This piece holds a prosthetic arm on its wearer. A steel pin on the liner, 6 mm across, drops into a plastic lock; the latch must catch it at a groove with a 4 mm neck, 1.3 mm high, and let go when a finger pushes a tab.

Datum: the pin's axis, x to the right, y to the back. The latch swings 6° on a 3 mm pivot pin at (-9, 14), clockwise from above to open. It lies in a slot 1.3 mm high, whose wall at x = 9 stops its right edge when shut. A coil spring, 4 mm outside and 2.8 inside, pushes it shut toward +x along y = -7, and ends at x = -7. The tab is bonded to an upright face at y = -24.3, which reaches at least 4 mm below the slot and slides along a guide. Room, swing included: x from -26 to 19, y from -26 to 20.

The pull is 223 N, in sweat. We need 20 a year.

The groove leaves room for 1 mm of plate, so strength has to come from the metal. I estimate about 600 MPa of bending at the eye under 223 N, still to be tested. Soft stainless would yield, so I take 17-4PH, hardened to a yield of about 1,000 MPa. It is cut by laser, bent once and then precipitation hardened, which needs no quench and keeps it flat.

The eye is 7.6 mm across, at (1.5, 0.9). Shut, its edge stands 2.05 mm from the pin's axis: just clear of the neck, and 0.95 mm under the 3 mm shoulder. The 6° swing brings the eye to within 0.15 mm of the axis, with at least 0.65 mm free all round.

The front edge turns down on a 1.5 mm inside radius and gives the tab its face. A tongue 2.4 mm wide and 3 mm long, left standing in a notch, enters the spring and keeps it in place. The pivot hole is 3.2 mm.

The part in build123d (millimetres):

```python
"""Latch."""

import math
from build123d import *

CLEAR = {2: 2.2, 2.5: 2.7, 3: 3.2}
LOCK_FRONT = -22
LATCH_Z = 1.5
LATCH_PIVOT = (-9, 14)
LATCH_BEND = 1.5
SPRING_SEAT = (-7, -7)
CUT, KEEP = Mode.SUBTRACT, Mode.INTERSECT
PLANES = {"X": (Plane.YZ, 1), "Y": (Plane.XZ, -1), "Z": (Plane.XY, 1)}
SIDES = (-1, 1)


def on(axis, spot, level, way=1):
    """A place at that level of an axis, with its z along the axis (way = 1) or against it. Spots are (y, z), (x, z) or (x, y)."""
    plane, sign = PLANES[axis]
    return plane.location * Pos(*spot, sign * level) * Rot(0 if sign * way > 0 else 180, 0, 0)


def outline(*corners):
    """A polygon; a corner's third number rounds it."""
    with BuildSketch(mode=Mode.PRIVATE) as sketch:
        points = [c[:2] for c in corners]
        turn = sum(a[0] * b[1] - a[1] * b[0] for a, b in zip(points, points[1:] + points[:1]))
        Polygon(*(points if turn > 0 else points[::-1]), align=None)
        for corner in corners:
            if len(corner) > 2:
                fillet(sketch.vertices().sort_by_distance((*corner[:2], 0))[0], corner[2])
    return sketch.sketch


def prism(sketch, a, b, axis="Z", mode=Mode.ADD, at=Location()):
    plane, sign = PLANES[axis]
    base = Plane(at * plane.offset(sign * a).location)
    extrude(base * sketch, amount=abs(b - a), dir=base.z_dir * math.copysign(1, sign * (b - a)), mode=mode)


def rod(d, a, b, spots=((0, 0),), axis="Z", mode=Mode.ADD, at=Location()):
    with Locations(*[at * on(axis, spot, (a + b) / 2) for spot in spots]):
        Cylinder(d / 2, abs(b - a), mode=mode)


def hole(d, a, b, spots=((0, 0),), axis="Z", at=Location()):
    rod(d, a, b, spots, axis, CUT, at)


LATCH_X, LATCH_BACK, LATCH_FRONT, LATCH_LIP, LATCH_T, LATCH_EYE = (-13, 9), 18, LOCK_FRONT - 0.3, -3, 1, (7.6, (1.5, 0.9))
LATCH_EDGE = [(LATCH_X[0], -30), (LATCH_X[1], -30), (LATCH_X[1], 7), (-5, LATCH_BACK), (LATCH_X[0], LATCH_BACK)]
LATCH_NOTCH = [(SPRING_SEAT[0] - back, SPRING_SEAT[1] + side * half) for side in SIDES for back, half in ((3, 1.2), (0, 1.2), (0, 2.5), (8, 2.5))[::side]]

front = LATCH_FRONT
with BuildPart() as part:
    prism(outline((LATCH_BACK, LATCH_Z), (front - 1, LATCH_Z, LATCH_BEND), (front - 1, LATCH_LIP), (front - 2, LATCH_LIP), (front - 2, LATCH_Z + LATCH_T, LATCH_BEND + LATCH_T),
                  (LATCH_BACK, LATCH_Z + LATCH_T)), *LATCH_X, "X")
    prism(outline(*LATCH_EDGE), LATCH_LIP, 4, mode=KEEP)
    hole(LATCH_EYE[0], 0, 4, [LATCH_EYE[1]])                          # its edge catches the liner's pin
    hole(CLEAR[3], 0, 4, [LATCH_PIVOT])                               # it swings, and so can't cock
    prism(outline(*LATCH_NOTCH), 0, 4, mode=CUT)

result = part.part
```
